Two identical side plates form a rack for controllers and motor drives, up to 15 kg. The datum is the middle of the lower controller's front, 326 mm above the floor.

- Both fronts lean back 30 degrees and measure 283 × 100 × 2 mm. The upper one is 119 mm up the slope and 36 mm back, square to it.
- At each front's ends, 5 mm in, two M4 screws enter the side, 84 mm apart.
- Under each case a runner joins the inner face, its underside 55 mm down the slope from that front's middle. Beside the upper front a wing joins the outer face.
- A drive shelf, 240 mm deep, lies parallel to the runners, its top 173 mm up the slope.
- Cross plates at the floor, 102 mm high, have their outer faces 35 and 345 mm behind the datum.

Dry cabinet; 300 a year.

One plate can hold everything at the right angle, so the side is routed from 10 mm polypropylene and its plastic neighbours are hot-gas welded to it.

The front edge leans back 30 degrees in two steps, 36 mm apart, one behind each controller front. The top edge falls to the rear at 30 degrees, level with the drive shelf. Below the lower controller the plate juts 61 mm ahead of its foot, and that underside follows the runner's.

The 310 mm foot reaches both cross plates' outer faces.

The controllers' M4 threads are tapped 16 mm deep into the plate's edge. A thickness of 10 mm leaves 3 mm beside each thread. The holes lie in the middle of the thickness, so one plate serves left and right.

A triangular opening below the lower runner leaves two legs, 35 and 40 mm wide. Half the load gives 74 N / (75 × 10 mm²) = 0.1 MPa in them.

CAD program (FreeCAD, mm):

```python
"""Rack side, drawn flat: x runs to the rear, y up and z through the thickness.
The datum, the middle of the lower controller's front, lies at x = -90, y = 474, and the floor at y = 148."""

import math
import FreeCAD as App
import Part
from FreeCAD import Vector


def grid(xs, ys):
    return [(x, y) for x in xs for y in ys]


def four(x, y):
    return grid((-x, x), (-y, y))


def slope(angle):
    return math.tan(math.radians(angle))


G14, G18 = 13.16, 9.73  # pipe threads ISO 228
PITCH = {3: 0.5, 4: 0.7, 5: 0.8, 6: 1, 8: 1.25, 10: 1.5, G18: 0.907, G14: 1.337, 16: 1.5, 20: 1.5, 25: 1.5, 32: 1.5}
CORE = {d: round(d - pitch, 1) for d, pitch in PITCH.items()}  # tapping drills
PP = 10
PP_THICK = 15
PP_THIN = 6
TUBE = 25
CASTOR_H, CASTOR_PAD = 100, (84, 76, 8)
BASE_TOP = CASTOR_H + CASTOR_PAD[2] + TUBE
FLOOR_TOP = BASE_TOP + PP_THICK
RACK_AT, RACK_TILT, RACK_STEP = (-90, 474), 30, (119, -36)
RACK_T = 10
RACK_Y = (-55, 255)
FASCIA, FASCIA_SCREWS = (283, 100, 2), four(136.5, 42)
CASE = (254, 240, 90)


def outline(corners):
    """A face through corners (x, y) or (x, y, radius)."""
    points = [Vector(c[0], c[1], 0) for c in corners]
    ends, arcs = [], []
    for i, corner in enumerate(corners):
        p = points[i]
        if len(corner) < 3:
            ends.append((p, p))
            arcs.append(None)
            continue
        r = corner[2]
        a = (points[i - 1] - p).normalize()
        b = (points[(i + 1) % len(points)] - p).normalize()
        half = a.getAngle(b) / 2
        reach = r / math.tan(half)
        start, end = p + a * reach, p + b * reach
        middle = p + (a + b).normalize() * (r / math.sin(half) - r)
        ends.append((start, end))
        arcs.append(Part.Arc(start, middle, end).toShape())
    edges = []
    for i, arc in enumerate(arcs):
        if arc:
            edges.append(arc)
        edges.append(Part.makeLine(ends[i][1], ends[(i + 1) % len(ends)][0]))
    return Part.Face(Part.Wire(edges))


def drill(shape, places, d, depth, along=(0, 0, -1)):
    for p in places:
        shape = shape.cut(Part.makeCylinder(d / 2, depth, Vector(*p), Vector(*along)))
    return shape


def tap(shape, places, d, depth, along=(0, 0, -1)):
    """A blind thread, its core drilled two pitches deeper."""
    shape = drill(shape, places, d, depth, along)
    return drill(shape, places, CORE[d], depth + 2 * PITCH[d], along)


def pad(corners, z0, z1):
    return outline(corners).translated(Vector(0, 0, z0)).extrude(Vector(0, 0, z1 - z0))


def point(frame, x=0, y=0, z=0):
    return tuple(frame.multVec(Vector(x, y, z)))


def way(frame, direction):
    return tuple(frame.Rotation.multVec(Vector(*direction)))


RACK = App.Placement(Vector(0, *RACK_AT), App.Rotation(Vector(1, 0, 0), 90 - RACK_TILT))
FASCIAS = [RACK, RACK * App.Placement(Vector(0, *RACK_STEP), App.Rotation())]
RACK_TOP = RACK_STEP[0] + CASE[2] / 2 + 3 + PP_THIN


def edge(up, out):
    return point(RACK, 0, up, out)[1:]


front, rear = RACK_Y
lower, upper, step = -FASCIA[2], RACK_STEP[1] - FASCIA[2], RACK_STEP[0] - FASCIA[1] / 2 - 4
chin = edge(-CASE[2] / 2 - PP, lower)
brow = edge(RACK_TOP, upper)

side = pad([(front, FLOOR_TOP), (rear, FLOOR_TOP), (rear, brow[1] - (rear - brow[0]) * slope(RACK_TILT)), brow,
            (*edge(step, upper), 3.5), edge(step, lower), chin,
            (front, chin[1] - (front - chin[0]) * slope(RACK_TILT), 3.5)], 0, RACK_T)
side = side.cut(pad([(front + 35, 195, 6), (rear - 40, 195, 6), (front + 35, 335, 6)], 0, RACK_T))
side = tap(side, [(*point(frame, 0, y, lower)[1:], RACK_T / 2) for frame in FASCIAS for _, y in FASCIA_SCREWS[:2]],
           4, 16, (*way(RACK, (0, 0, -1))[1:], 0))

result = side
Part.show(result)
```
